Two plates, each 2.5 mm thick, form the housing of a small clutch worn behind the calf. Their lower ends need something between them that keeps them 16 mm apart and in line. The same piece carries the plunger that holds the clutch's pawl in or out.

Measure heights from the lower plate's inner face. Both plates have a round-ended slot, 6 × 3 mm, through them on one centre, with its length square to the line from there to the pawl's axis. The piece is to stay in the lower plate when the upper one is taken off. The pawl turns on an axis 12.5 mm above the slots' centre, square to the plates; its hub has a 5.25 mm radius. The plunger is M4 × 9 with a slotted end, points at that axis, and acts 12.8 mm from the datum face. Its slotted end should lie 3 mm below the slots' centre.

The ball presses with up to 1.6 N. On a stair the upper plate also brings up to 135 N sideways, which screws and a dowel share. Twenty a year; weight matters.

With the plunger's slotted end 3 mm below the centre, I make the post 6 mm high and set the plunger flush with its lower face. That gives a setting which can be felt with a fingertip and needs no gauge. The other 3 mm of the plunger stand out toward the pawl.

The body is 8 mm wide, which leaves 2 mm of metal on each side of the M4 thread, and exactly 16 mm long between its shoulders, so that it spaces the plates.

A tenon at each end fits the slots and can't turn. The lower one is 0.04 mm oversize and pressed in; the upper one is 0.04 mm undersize, so the plate lifts off and still finds its place. Both have a 0.3 mm chamfer to lead them in. If one tenon had to take all of the 135 N, its 16 mm² would see about 8 MPa in shear. Bending counts for more: the force acts at the middle of the upper plate, 17.25 mm from the lower tenon's root. Across the tenon's 3 mm that is 2330 N mm on 7.4 mm³, or about 315 MPa.

7075-T6 aluminium yields at about 500 MPa, so it serves even then and keeps the weight down. It wouldn't last if it saw 315 MPa at every stair, though, so the screws must be kept tight and carry their share. The post is milled standing, one tenon in each set-up, and the plunger's hole is drilled across it.

The model, in FreeCAD:

```python
"""Detent post. It spaces the plates' lower ends. One tenon is pressed into the lower plate, the other slips into the upper one.

z = 0 is the lower plate's inner face; y runs from the slots' centre toward the pawl's axis.
"""

import FreeCAD as App
import Part
from FreeCAD import Vector

LEAD_IN = 0.3  # at the tenons' ends
PLATE_T, PLATE_GAP = 2.5, 16
RATCHET_Z = 12
POST_W, POST_H, POST_R, TENON_W, TENON_H, TENON_PRESS, TENON_PLAY = 8, 6, 1, 6, 3, 0.02, 0.02
PLUNGER_D = 4
PLUNGER_Z = RATCHET_Z + 0.8


def tenon_outline(grow=0, z=0):
    r = TENON_H / 2 + grow
    x = TENON_W / 2 + grow
    c = x - r
    edges = [
        Part.LineSegment(Vector(-c, -r, z), Vector(c, -r, z)).toShape(),
        Part.Arc(Vector(c, -r, z), Vector(x, 0, z), Vector(c, r, z)).toShape(),
        Part.LineSegment(Vector(c, r, z), Vector(-c, r, z)).toShape(),
        Part.Arc(Vector(-c, r, z), Vector(-x, 0, z), Vector(-c, -r, z)).toShape(),
    ]
    return Part.Face(Part.Wire(edges))


post = Part.makeBox(POST_W, POST_H, PLATE_GAP, Vector(-POST_W / 2, -POST_H / 2, 0))
corners = [e for e in post.Edges if abs(e.CenterOfMass.z - PLATE_GAP / 2) < 1e-3]
post = post.makeFillet(POST_R, corners)

lower_tenon = tenon_outline(TENON_PRESS).extrude(Vector(0, 0, -PLATE_T))
upper_tenon = tenon_outline(-TENON_PLAY, PLATE_GAP).extrude(Vector(0, 0, PLATE_T))
post = post.multiFuse([lower_tenon, upper_tenon]).removeSplitter()

ends = [
    e for e in post.Edges
    if abs(e.CenterOfMass.z + PLATE_T) < 1e-3
    or abs(e.CenterOfMass.z - PLATE_GAP - PLATE_T) < 1e-3
]
post = post.makeChamfer(LEAD_IN, ends)

plunger_hole = Part.makeCylinder(
    PLUNGER_D / 2, POST_H, Vector(0, -POST_H / 2, PLUNGER_Z), Vector(0, 1, 0)
)
post = post.cut(plunger_hole)

result = post
Part.show(result)
```
